Two flat stays steady the camera tower of a field robot, and each needs an anchor on the tower's upright aluminium mounting plate. The stay is 6 mm thick with a round end of 9 mm radius, and is held by an M6 screw whose axis lies level, 21 mm behind the plate's face. From there it slopes down and back at 27 degrees, lying flat against the anchor's outer side. Braking and rough ground load it with up to 500 N, pulling or pushing. Twenty anchors are needed a year, for outdoor use.

A small ear standing square on the plate puts the screw in double-sided reach and lets the stay lie flat beside it. I cut it by laser from 6 mm 6061-T6, tumble it and weld it on.

The hole is 6.6 mm for the M6 screw, 21 mm from the plate, so the stay's 9 mm end clears the plate by 12 mm and can be swung to its slope.

The ear is 24 mm high at its outer end and widens to 36 mm at its root. At the hole it is 28.4 mm high, so (28.4 − 6.6) × 6 = 131 mm² carries 500 N at 4 MPa. The sloping pull also bends the root by 500 × sin 27° × 21 = 4.8 N m, under 4 MPa, and the stay's 6 mm offset bends it sideways by 500 × 6 = 3 N m, or 14 MPa. Strength is no issue; the wider root is there to give a longer weld. The outer corners are rounded to 10 mm.

The part in CadQuery (millimetres):

```python
"""Stay lug, drawn lying flat: the screw's axis is z through the origin, x runs back from the plate, whose face is at x = -21, and y points up."""

import cadquery as cq

ARM_NOSE = -1810
NOSE_T = 6
MOUNT_T = 6
STAY_TOP = (-1795, 1370)
STAY_T = 6
TOWER_Y = ARM_NOSE - NOSE_T - MOUNT_T
CLEAR = {3: 3.4, 4: 4.5, 5: 5.5, 6: 6.6, 8: 9, 10: 11}

root = TOWER_Y + MOUNT_T - STAY_TOP[0]
lug = (
    cq.Workplane("XY")
    .polyline([(root, -18), (12, -12), (12, 12), (root, 18)])
    .close()
    .extrude(STAY_T / 2, both=True)
    .edges("|Z and >X")
    .fillet(10)
    .faces(">Z")
    .workplane(origin=(0, 0, 0))
    .hole(CLEAR[6])
)

result = lug
```
